Close the opening under a robot arm's elbow, so that dust and fingers stay away from the screws and the cable bend inside. A fitter opens it for service.

The elbow's axis and the lower face of the arm's end are the datums. The opening is about Ø144. Round it lies a recess, Ø164 and 4 deep, with six M4 threads, 8 deep, on radius 77 at 60° steps from 30°. Nothing should hang more than 1 mm below the arm's face, screw heads included. There is no load beyond a hand's push. The arm works indoors. We need 300 a year.

A flat disc is enough. I cut it by laser from 2 mm DC01 sheet and paint it. It weighs π × 81² × 2 × 0.00785 = 320 g. Aluminium would save some 200 g at the elbow, but steel sheet is cheaper and resists a push better at this thickness.

The disc is Ø162, which leaves 1 mm of play all round in the recess and a land about 9 mm wide on the arm. Six 4.5 mm holes take M4 × 8 button screws, which engage by 6 mm. Disc and heads together are 4.2 mm high, so the heads stand 0.2 mm below the arm's face, within the limit.

The part in FreeCAD (millimetres):

```python
"""Elbow cover. z = 0 lies on the floor of the recess, 4 mm above the arm's lower face; +z points down, to the screw heads."""

import math
import FreeCAD as App
import Part
from FreeCAD import Vector

CLEARANCE = {3: 3.4, 4: 4.5, 5: 5.5, 6: 6.6, 8: 9, 16: 18}


def ring(radius, count, start=0, centre=(0, 0)):
    """Places at even steps round a circle."""
    turns = [math.radians(start + 360 * k / count) for k in range(count)]
    return [(centre[0] + radius * math.cos(t), centre[1] + radius * math.sin(t)) for t in turns]


COVER_T = 2
ELBOW_COVER_R = 81
ELBOW_COVER_SCREW_R = 77
ELBOW_COVER_SCREWS = ring(ELBOW_COVER_SCREW_R, 6, 30)

radius = ELBOW_COVER_R
t = COVER_T
screws = ELBOW_COVER_SCREWS

part = Part.makeCylinder(radius, t)
holes = [Part.makeCylinder(CLEARANCE[4] / 2, t + 2, Vector(x, y, -1)) for x, y in screws]

result = part.cut(holes)
Part.show(result)
```
